At the tip of a 350 A robot welding torch, shielding gas has to be led round the contact tip and out over the weld, within a few centimetres of the arc and under constant spatter. From the insulator's 21 mm wide front shoulder as zero, an M18 × 1 male thread runs to 9 mm, a loose ceramic gas ring of 16.7 mm diameter follows from 9 to 22 mm and must be kept from falling out, and the contact tip, 8 mm thick, ends at 42 mm and should lie just inside the mouth. The piece is unscrewed by hand for cleaning, must reach into corners between plates, and is needed 400 times a year for new robots.

Heat decides the material. Copper spreads it from the mouth back along the body, and a thin chrome layer makes spatter easier to knock off. I turn it from thick copper tube.

The body is 21 mm in diameter, flush with the insulator, and 43 mm long, so the contact tip sits 1 mm inside. The last 14 mm taper to 18 mm at the mouth, to get into corners.

The M18 × 1 thread is cut 14 mm deep, 5 mm beyond the insulator's, so the thread's end never holds the nozzle off the shoulder. Behind the thread the bore is 17 mm and steps down to 15 mm at 22.5 mm. That step keeps the ceramic ring from falling out, and leaves it 0.5 mm of play. With the step at 22 mm, where the ring ends, one that is 0.1 mm too long would keep the nozzle 0.1 mm off the shoulder, and might crack as the nozzle is tightened.

Round the 8 mm tip the gas has a ring 3.5 mm wide. The wall is 1.5 mm at thread and mouth, and up to 3 mm between them, where the heat has to pass.

The model, in FreeCAD:

```python
"""Nozzle. z runs towards the mouth; the insulator's shoulder, zero in the brief, lies at z = 74."""

import FreeCAD as App
import Part
from FreeCAD import Vector

NOZZLE_END = 117
NOZZLE_D, NOZZLE_LENGTH = 21, 43


def tube(d, z0, z1):
    return Part.makeCylinder(d / 2, z1 - z0, Vector(0, 0, z0))


NOZZLE_START = NOZZLE_END - NOZZLE_LENGTH
ORIFICE_END, ORIFICE_PLAY = 96, 0.5  # the ceramic ring's end, and its play before the step

nozzle = tube(NOZZLE_D, NOZZLE_START, NOZZLE_END - 14)
nozzle = nozzle.fuse(Part.makeCone(NOZZLE_D / 2, 9, 14, Vector(0, 0, NOZZLE_END - 14)))
nozzle = nozzle.cut(tube(15, NOZZLE_START, NOZZLE_END))
nozzle = nozzle.cut(tube(17, NOZZLE_START, ORIFICE_END + ORIFICE_PLAY))
nozzle = nozzle.cut(tube(18, NOZZLE_START, NOZZLE_START + 14))  # M18 x 1

result = nozzle.removeSplitter()
Part.show(result)
```
